- Joins a monitor head to one of its two hinge shafts. Two per monitor, turned half round: 40,000 a year.
- Datum: middle of the hinge axis; x toward the screen's lower edge, y along the axis, z toward the screen, mm.
- Head: flat steel seats at z 15 with M4 threads at x ±50, y 50.
- Shaft: 8 mm with two flats 6 mm apart, parallel to the screen. The plate goes on from outside, against a washer face at y 42.5 that shifts a few tenths between stands.
- Flat stop: a steel tongue with its top at z 12, x -15 to -12.5, y up to 30. It pushes with up to 275 N.
- Head up, the shaft passes on 3.2 N m.
- A plastic cover is screwed on from below with M3 screws at x ±48, y 30. Its inside allows x ±58 and y up to 61.5.
- Leads pass beyond x 30, within y ±20.
- Indoors, wet cleaning.

Between the head's seats and the stop there are exactly 3 mm, so a 3 mm mild steel plate fills the gap and lands flat on the tongue. An ear 20 mm wide is bent out of the plate's own notch to reach the shaft. 

The ear has a keyed hole with 0.15 mm of play. 3.2 N m bends the ear edgewise with 3,200 / (3 x 20² / 6) = 16 MPa. At its root the same moment twists the sheet: 3,200 / (0.3 x 20 x 3²) = 59 MPa of shear, where mild steel yields at about 135. The hole's flats work harder, at about 115 MPa mean pressure and more at their edges.

Each plate threads onto its shaft like another washer. The 5 mm holes for the M4 screws then let it settle 0.5 mm either way, which takes up the scatter in the stand's width.

The 3 mm also gives the cover's M3 screws six turns of thread, with no nuts. The inner edge is cut back to y 23 beyond x 27 to let the leads by. It is made in a progressive die, then tapped and black zinc plated.

CAD program (OpenSCAD, mm):

```openscad
// Mount plate. One for each pivot. It is stacked on its shaft like a washer, and the play in its mount holes takes up the scatter in the width of the stand.

$fn = 96;
eps = 0.01;

BACK = 15;
VESA = 100;
PLATE_T = 3;
PLATE = 115;
PLATE_R = 4;
EAR_R = 10;
EAR_RELIEF = 3;
PLATE_GAP = 10;
MOUNT_HOLE = 5;
PLATE_Z = BACK - PLATE_T;
SHAFT_D = 8;
SHAFT_FLATS = 6;
KEYED_PLAY = 0.15;
FRICTION_T = 1;
WASHER_T = 2.5;
CHEEK_Y = 39;
EAR_Y = CHEEK_Y + FRICTION_T + WASHER_T + PLATE_T;
COVER_SCREW_X = 48;
COVER_SCREW_Y = 30;
LEAD_WAY = 40;  // the leads' way through covers and pedestal passes a VGA plug of 34 x 16
LEAD_WAY_X = 30;
PLATE_SIDE = [
    [LEAD_WAY_X - 3, PLATE_GAP / 2],
    [LEAD_WAY_X - 3, LEAD_WAY / 2 + 3],
    [PLATE / 2, LEAD_WAY / 2 + 3],
    [PLATE / 2, PLATE / 2]
];
VESA_HOLES = [for (a = [-1, 1], b = [-1, 1]) [a * VESA / 2, b * VESA / 2]];
COVER_SCREWS = [for (a = [-1, 1], b = [-1, 1]) [a * COVER_SCREW_X, b * COVER_SCREW_Y]];

root = EAR_Y - 2 * PLATE_T;

function arc(c, r, from, to, n = $fn / 4) =
    [for (i = [0 : n]) let (t = from + (to - from) * i / n) c + r * [cos(t), sin(t)]];

module keyed_section(play = 0) {
    intersection() {
        circle(d = SHAFT_D + play);
        square([2 * SHAFT_D, SHAFT_FLATS + play], center = true);
    }
}

// the ear is bent out of this notch
module notch() {
    translate([0, root + PLATE / 2 - PLATE_T])
        offset(r = 1.4) offset(delta = -1.4)
            square([2 * (EAR_R + EAR_RELIEF), PLATE], center = true);
}

module plate_outline() {
    // rounds outer and inner corners alike
    offset(r = PLATE_R) offset(r = -2 * PLATE_R) offset(delta = PLATE_R)
        polygon(concat(
            PLATE_SIDE,
            [for (i = [len(PLATE_SIDE) - 1 : -1 : 0]) [-PLATE_SIDE[i][0], PLATE_SIDE[i][1]]]
        ));
}

module plate() {
    translate([0, 0, PLATE_Z])
        linear_extrude(PLATE_T)
            difference() {
                plate_outline();
                notch();
                for (p = VESA_HOLES) translate(p) circle(d = MOUNT_HOLE);
                for (p = COVER_SCREWS) translate(p) circle(r = 1.5);  // M3
            }
}

// the sheet is bent to an inside radius of its thickness
module bend() {
    centre = [root, PLATE_Z - PLATE_T];
    rotate([90, 0, 90])
        linear_extrude(2 * EAR_R, center = true)
            polygon(concat(
                [[root - 2 * PLATE_T, PLATE_Z]],
                arc(centre, PLATE_T, 90, 0),
                [[EAR_Y - PLATE_T, 0], [EAR_Y, 0]],
                arc(centre, 2 * PLATE_T, 0, 90),
                [[root - 2 * PLATE_T, BACK]]
            ));
}

module ear() {
    translate([0, EAR_Y, 0])
        rotate([90, 0, 0])
            cylinder(r = EAR_R, h = PLATE_T);
}

module keyed() {
    rotate([-90, 0, 0])
        linear_extrude(EAR_Y + eps)
            keyed_section(KEYED_PLAY);
}

difference() {
    union() {
        plate();
        bend();
        ear();
    }
    keyed();
}
```
